- Job: carries the drum of a direct-drive rotary unit in a single bearing.
- Datum: the rotary axis and the bearing's lower face; heights upward.
- Bearing: crossed-roller, 20 mm bore, 8 mm wide. A cap from below clamps its inner ring. The cap has a 20 mm recess whose floor is at -4.2 mm.
- Drum: flat underside with a 6 mm centre hole, top wall 5 mm thick. The disc above it has a 6 mm bore 2.5 mm deep, to be centred by the same shaft.
- Cap and drum each bring four M2.5 screws at radius 6.8 mm, at 60, 150, 210 and 300°.
- Fixed screw heads round the bearing reach up to 12 mm; the drum must pass over them.
- The drum's magnets hang down to -3 mm, and the stator's iron ends at 7 mm. The shaft must be guided before the magnets pull sideways.
- Load: 1 N m of torque; 5 N at 99 mm radius.
- 50 a year, indoors.

One short shaft sets the drum's running, so its journal, shoulder and pilot must be concentric. It is turned from C45 bar, and the pilot is cut from the finished journal.

The journal is 20 mm through the bearing, less a 0.3 mm lead-in. Above it a 25 mm shoulder rises 5 mm, which puts the drum at 13 mm, 1 mm over the fixed screw heads. The 6 mm pilot is 7 mm long: 5 for the drum and 2 for the disc.

Below the bearing a nose of 19.96 mm runs down to -4 mm. It enters the bearing with 12 mm still to go, while the magnets reach the stator's iron with 10 to go. The shaft is thus guided when the pull begins. The nose also centres the cap and stops 0.2 mm short of its floor, so the screws squeeze the ring.

Both ends have M2.5 threads at the same uneven angles, 6.5 mm deep above and 5 mm below, with solid steel between them.

The part in OpenSCAD (millimetres):

```openscad
// Rotor shaft. Z runs up the rotary axis; the bearing's lower face, the brief's datum, is at z = 16.

$fn = 96;

EDGE = 0.5;  // chamfer on the ends of nose and pilot
LEAD_IN = 0.3;  // height of the taper from nose to journal
PLAY = 0.04;  // comes off a spigot that slips in
ROTARY_H = 34;
CROSS_BORE = 20;
CROSS_W = 8;
CROSS_Z = 16;
CROSS_TOP = CROSS_Z + CROSS_W;
CEILING = 29;
SHOULDER_D = 25;
ROTOR_PILOT = 6;
ROTOR_BOLTS = 6.8;
NOSE_Z = 12;
ROTOR_ANGLES = [60, 150, 210, 300];  // uneven, so that drum, shaft and cap go together one way only
PITCH = 0.45;  // M2.5
DRILL_POINT = 140;
eps = 0.01;

// A tapped hole with its mouth at the origin, going up along z.
module tapped(m, depth) {
    core = (m - PITCH) / 2;
    core_depth = depth + 1.6 * PITCH;
    tip = core_depth + core / tan(DRILL_POINT / 2);
    rotate_extrude()
        polygon([
            [0, -eps], [m / 2, -eps], [m / 2, depth],
            [core, depth], [core, core_depth], [0, tip]
        ]);
}

module rotor_screws() {
    for (angle = ROTOR_ANGLES)
        rotate([0, 0, angle])
            translate([ROTOR_BOLTS, 0, 0])
                children();
}

journal = CROSS_BORE / 2;
nose = (CROSS_BORE - PLAY) / 2;
pilot = (ROTOR_PILOT - PLAY) / 2;
top = ROTARY_H + 2;

difference() {
    rotate_extrude()
        polygon([
            [0, NOSE_Z], [nose - EDGE, NOSE_Z], [nose, NOSE_Z + EDGE],
            [nose, CROSS_Z], [journal, CROSS_Z + LEAD_IN], [journal, CROSS_TOP],
            [SHOULDER_D / 2, CROSS_TOP], [SHOULDER_D / 2, CEILING],
            [pilot, CEILING], [pilot, top - EDGE], [pilot - EDGE, top], [0, top]
        ]);

    // drum
    translate([0, 0, CEILING])
        rotor_screws()
            mirror([0, 0, 1])
                tapped(2.5, 6.5);

    // cap
    translate([0, 0, NOSE_Z])
        rotor_screws()
            tapped(2.5, 5);
}
```
